Design the adapter between a robot's tool face and an electric gripper. Take x and y from the tool axis, along the gripper's sides.

- Tool face: Ø31.5 recess, 6 deep; four M6 threads, 8 deep, on Ø50 at 15°, 105°, 195° and 285°; a 6 mm pin on that circle at 150°, standing out 6 mm.
- Gripper base: 58 × 90 mm and flat. Its four M4 screws at (±23, ±38) reach 8 mm into the adapter. It has 4 mm pin holes, 4.5 deep, at (0, ±38).
- The gripper's 3.5 mm lead leaves its base at (−25, 25) toward the robot. It ends at (−43, 25), beyond the adapter, in a fitted plug wider than the lead.
- Load: 49 N acting 175 mm ahead of the tool face.
- Mass counts against the payload: at most 0.5 kg.
- 4,000 a year.

The two bolt patterns don't line up, so each gets its own holes in a plain disc. It is turned from 6061-T6, drilled, milled for the lead's slot and painted. The spigot, the holes and the faces that bear on the robot and the gripper are masked, since paint would fill the spigot's 0.04 mm of play.

The gripper's corners lie √(29² + 45²) = 53.5 mm out, and a Ø112 disc supports them fully. A Ø31.46 spigot, 3 mm long, centres it on the robot.

The M6 heads must vanish under the gripper, so they are sunk 7.5 mm. Below them 9.5 mm remains, and M6 × 16 screws reach 6.5 mm into the tool face. Together that makes a thickness of 17 mm. The load's 8.6 N m puts 2 × 8,600 / (4 × 25) = 172 N on the worst screw, which is little.

The lead runs in a 6 mm slot that is open at the rim, so it slips in sideways with its plug on.

The disc weighs about 0.44 kg. That meets the limit, but pockets would win back payload.

CAD program (OpenSCAD, mm):

```openscad
// Gripper disc.

$fn = 192;

PITCH = 0.7;  // M4
CLEARANCE = 6.6;  // M6
COUNTERBORE = 11;  // M6
SLIP = 0.02;
LEAD_IN = 0.5;
DOWEL_LENGTH = 8;
TOOL_RECESS_R = 15.75;
TOOL_BOLT_R = 25;
TOOL_PIN = 6;
GRIPPER_TURN = -150;
DISC_R = 56;
DISC_THICK = 17;
DISC_SPIGOT = 3;
DISC_GRIP = 9.5;
CASE_SCREWS = [46, 76];
LEAD_SLOT = [-54, -20];  // open at the rim, so that the lead goes in with its plug on
LEAD_SLOT_WIDTH = 6;
LEAD_Y = 25;
FITTING_THREAD = 10;
eps = 0.01;

function polar(r, angle) = [r * cos(angle), r * sin(angle)];

function drill_point(d) = d / 2 * tan(20);

function tap_drill_depth(depth) = depth + 2 * PITCH;

// A blind tapped hole that goes down from the origin.
module tapped(m, depth) {
    core = m - PITCH;
    floor_depth = tap_drill_depth(depth);
    rotate_extrude()
        polygon([
            [0, eps], [m / 2, eps], [m / 2, -depth], [core / 2, -depth],
            [core / 2, -floor_depth], [0, -floor_depth - drill_point(core)]
        ]);
}

// A blind reamed hole that goes down from the origin.
module reamed(d, depth) {
    core = d - 0.2;
    rotate_extrude()
        polygon([
            [0, eps], [d / 2, eps], [d / 2, -depth], [core / 2, -depth],
            [core / 2, -depth - 0.6], [0, -depth - 0.6 - drill_point(core)]
        ]);
}

CASE_HOLES = [for (x = [-1, 1], y = [-1, 1]) [x * CASE_SCREWS[0] / 2, y * CASE_SCREWS[1] / 2]];
DISC_BOLTS = [for (k = [0:3]) polar(TOOL_BOLT_R, 45 + 90 * k - GRIPPER_TURN)];
DISC_PIN = polar(TOOL_BOLT_R, -GRIPPER_TURN);
CASE_PINS = [[0, -CASE_SCREWS[1] / 2], [0, CASE_SCREWS[1] / 2]];

module blank() {
    spigot_r = TOOL_RECESS_R - SLIP;
    rotate_extrude()
        polygon([
            [0, -DISC_SPIGOT],
            [spigot_r - LEAD_IN, -DISC_SPIGOT],
            [spigot_r, LEAD_IN - DISC_SPIGOT],
            [spigot_r, 0],
            [DISC_R - LEAD_IN, 0],
            [DISC_R, LEAD_IN],
            [DISC_R, DISC_THICK - LEAD_IN],
            [DISC_R - LEAD_IN, DISC_THICK],
            [0, DISC_THICK]
        ]);
}

module disc() {
    difference() {
        blank();
        for (p = DISC_BOLTS)
            translate(p) {
                translate([0, 0, -eps])
                    cylinder(d = CLEARANCE, h = DISC_THICK);
                translate([0, 0, DISC_GRIP])
                    cylinder(d = COUNTERBORE, h = DISC_THICK - DISC_GRIP + eps);
            }
        translate([DISC_PIN[0], DISC_PIN[1], -eps])
            cylinder(r = TOOL_PIN / 2 + 0.05, h = DISC_THICK + 2 * eps);
        for (p = CASE_HOLES)
            translate([p[0], p[1], DISC_THICK])
                tapped(4, FITTING_THREAD);
        for (p = CASE_PINS)
            translate([p[0], p[1], DISC_THICK])
                reamed(4, DOWEL_LENGTH / 2);
        // way for the gripper's lead
        hull()
            for (x = LEAD_SLOT)
                translate([x, LEAD_Y, -eps])
                    cylinder(d = LEAD_SLOT_WIDTH, h = DISC_THICK + 2 * eps);
    }
}

disc();
```
